This part rocks on a lighter's 2.4 mm cap axle and raises the gas nozzle by at least 0.6 mm, early in the lever's stroke, against 8 N. Take the axle's centre as datum. The nozzle stands 13 mm behind it; its 1.7 mm neck runs from 7.5 to 5.3 mm below, under a 2.6 mm collar. At rest the part may lie on the burner's top, 6.5 mm below. The lever's two cams, of 1.1 mm radius, lie 4.4 to 5.0 mm either side of the centre plane. Their centres move from 3.35 mm behind and 2.8 mm below to 9.7 mm behind and 4.5 mm below, about a pivot 7.8 mm ahead and 56.9 mm below. An 8.4 mm wide cap swings in between. Its 1.2 mm pin, 10 mm long, sweeps from 1.8 mm ahead and 3.6 mm above to 3.6 mm ahead and 1.8 mm below. The cap's two 1.4 mm studs, one in the fork of each lever arm, reach 5.1 mm out and sweep from 3.7 mm ahead and 2.8 mm below to 2.8 mm behind and 3.7 mm below. Walls stand 5.4 mm out. 100,000 a year.

The cams work at the sides and the nozzle stands in the middle, so I bend a U from 0.8 mm DC01 steel: two arms on the axle, outside the cap, and a web behind that reaches under the nozzle's collar. It is 10.3 mm wide over the arms, which puts their lower edges right over the cams.

Those edges are the ramps. They swing the lifter 4.7° within the first 40 % of the stroke, then rise gently to 5.6°, so the gas opens early and the rest of the squeeze stays light. The lift is 13 x tan 5.6°, less 0.4 mm of play at the neck: about 0.9 mm. The play lets the valve shut fully.

A 1.9 mm slot takes the neck. It would leave only 0.3 mm of web in front, so a 5.2 mm wide tongue thickens that to 1.7 mm. The arms' front edges keep 0.2 mm behind the cap's pin. A progressive die makes it at this volume, and it is then nickelled.

CAD program (OpenSCAD, mm):

```openscad
// Lifter.

$fn = 96;
EPS = 0.01;

LEVER_AT = [-20.8, 26.6];
AXLE = [-13, 83.5];
PIVOT_HOLE = 2.5;
PIN_AT = [-1.8, 3.6];
PIN_D = 1.2;
CAP_SWING = 90;
STUD_R = 4.6;
STUD_AT = turned(unit(LEVER_AT - AXLE), -CAP_SWING / 2) * STUD_R;
STROKE = 2 * angle_between(AXLE + STUD_AT - LEVER_AT, AXLE - LEVER_AT); // degrees of the lever
CAM_Y = 7;
CAM_Z = 0.5;
CAM_R = 1.1;
LIFTER_T = 0.8;
LIFTER_BEND_R = 0.8;
LIFTER_W = 10.3;
LIFTER_TOP = 4.2;
LIFTER_REAR = 15;
TIP_L = 1.3;
TIP_ANGLE = 25;
TIP_BOTTOM = -3.5;
HUB_R = 2.1;
PIN_PLAY = 0.2;
WEB_Z = -6.5;
WEB_FRONT = 11;
WEB_SLOT = 1.9;
TONGUE_W = 5.2;
TONGUE_L = 1.4;
CREST_SWING = 4.7; // degrees
LIFTER_SWING = 5.6;
RAMP = [[0.06, 0], [0.4, CREST_SWING], [1, LIFTER_SWING]]; // part of the stroke, degrees: the gas opens early, then the ramp rises gently on
NECK_D = 1.7;

half = LIFTER_W / 2;
bend = LIFTER_T + LIFTER_BEND_R;

function unit(v) = v / norm(v);

function angle_between(a, b) = acos(unit(a) * unit(b));

// A vector turned about Z by degrees.
function turned(v, angle) =
    let (c = cos(angle), s = sin(angle))
    [v.x * c - v.y * s, v.x * s + v.y * c];

// Points of an arc about the origin, from a vector through an angle.
function arc(from, angle) =
    let (n = max(1, ceil($fn * abs(angle) / 360)))
    [for (i = [0 : n]) turned(from, angle * i / n)];

// Points that round the corner at p, on the way from a to b.
function fillet(a, p, b, radius) =
    let (
        u = unit(a - p),
        v = unit(b - p),
        h = angle_between(u, v) / 2,
        centre = p + unit(u + v) * radius / sin(h),
        start = p + u * radius / tan(h),
        sweep = (180 - 2 * h) * (cross(-u, v) > 0 ? 1 : -1)
    )
    [for (q = arc(start - centre, sweep)) centre + q];

// A polygon of [place, corner radius].
module rounded(corners) {
    n = len(corners);
    polygon([
        for (i = [0 : n - 1])
            let (place = corners[i][0], radius = corners[i][1])
            each radius > 0
                ? fillet(corners[(i + n - 1) % n][0], place, corners[(i + 1) % n][0], radius)
                : [place]
    ]);
}

function swung(point, about, angle) = about + turned(point - about, angle);

// A place on the lever's arm, from the stud: across the fork and along it.
function at_fork(back, up) =
    let (along = unit(AXLE + STUD_AT - LEVER_AT))
    AXLE + STUD_AT + along * up + turned(along, -90) * back;

// Corners of the lifter's arm, from the web round to the web, each with its radius.
function lifter_side() =
    let (
        // the path of the cam's centre
        path = [for (r = RAMP) turned(swung(at_fork(CAM_Y, CAM_Z), LEVER_AT, -r[0] * STROKE) - AXLE, -r[1])],
        ramp = unit(path[1] - path[0]),
        rise = unit(path[2] - path[1]),
        foot = path[0] + turned(ramp, 90) * CAM_R,
        crest = path[1] + turned(unit(ramp + rise), 90) * CAM_R,
        end = path[2] + turned(rise, 90) * CAM_R,
        horn = PIN_AT.x + PIN_D / 2 + PIN_PLAY,
        web = WEB_Z + LIFTER_T + LIFTER_BEND_R
    )
    [
        [[LIFTER_REAR, web], 0],
        [[LIFTER_REAR, LIFTER_TOP], 0],
        [[horn, LIFTER_TOP], 0.3],
        [[horn, HUB_R + 0.4], 0.5],
        [[-HUB_R, 1], 1],
        [[-HUB_R, -HUB_R], HUB_R - 0.1],
        [[1, -HUB_R], 1],
        [foot - ramp * 1.5, 0.8],
        [crest, 2],
        [end + rise * (CAM_R / 2), 0],
        [[WEB_FRONT, web], 0]
    ];

module arm() {
    translate([half - LIFTER_T, 0, 0])
        rotate([90, 0, 90])
            linear_extrude(LIFTER_T)
                difference() {
                    rounded(lifter_side());
                    circle(d = PIVOT_HOLE);
                }
}

// web and bend
module web() {
    centre = [half - bend, WEB_Z + bend];
    translate([0, LIFTER_REAR, 0])
        rotate([90, 0, 0])
            linear_extrude(LIFTER_REAR - WEB_FRONT)
                polygon([
                    [-EPS, WEB_Z],
                    for (p = arc([0, -bend], 90)) centre + p,
                    [half, WEB_Z + bend + 0.1],
                    [half - LIFTER_T, WEB_Z + bend + 0.1],
                    for (p = arc([LIFTER_BEND_R, 0], -90)) centre + p,
                    [-EPS, WEB_Z + LIFTER_T]
                ]);
}

// the tip turns in behind the cap
module tip() {
    outer = [bend, 0];
    inner = [LIFTER_BEND_R, 0];
    straight = [0, TIP_L];
    translate([half - bend, LIFTER_REAR, TIP_BOTTOM])
        linear_extrude(LIFTER_TOP - TIP_BOTTOM)
            polygon([
                outer - [0, EPS],
                each arc(outer, TIP_ANGLE),
                turned(outer + straight, TIP_ANGLE),
                turned(inner + straight, TIP_ANGLE),
                each arc(turned(inner, TIP_ANGLE), -TIP_ANGLE),
                inner - [0, EPS]
            ]);
}

module half_lifter() {
    arm();
    web();
    tip();
}

module lifter() {
    difference() {
        union() {
            half_lifter();
            mirror([1, 0, 0]) half_lifter();
            // the tongue ties both halves, between the lever's arms
            translate([-TONGUE_W / 2, WEB_FRONT - TONGUE_L, WEB_Z])
                cube([TONGUE_W, 2 * TONGUE_L, LIFTER_T]);
        }
        // fork for the nozzle's neck
        translate([0, LIFTER_REAR, WEB_Z - EPS])
            linear_extrude(LIFTER_T + 2 * EPS)
                hull()
                    for (side = [-1, 1])
                        translate([0, side * (LIFTER_REAR + AXLE.x + NECK_D - WEB_SLOT / 2)])
                            circle(d = WEB_SLOT);
    }
}

lifter();
```
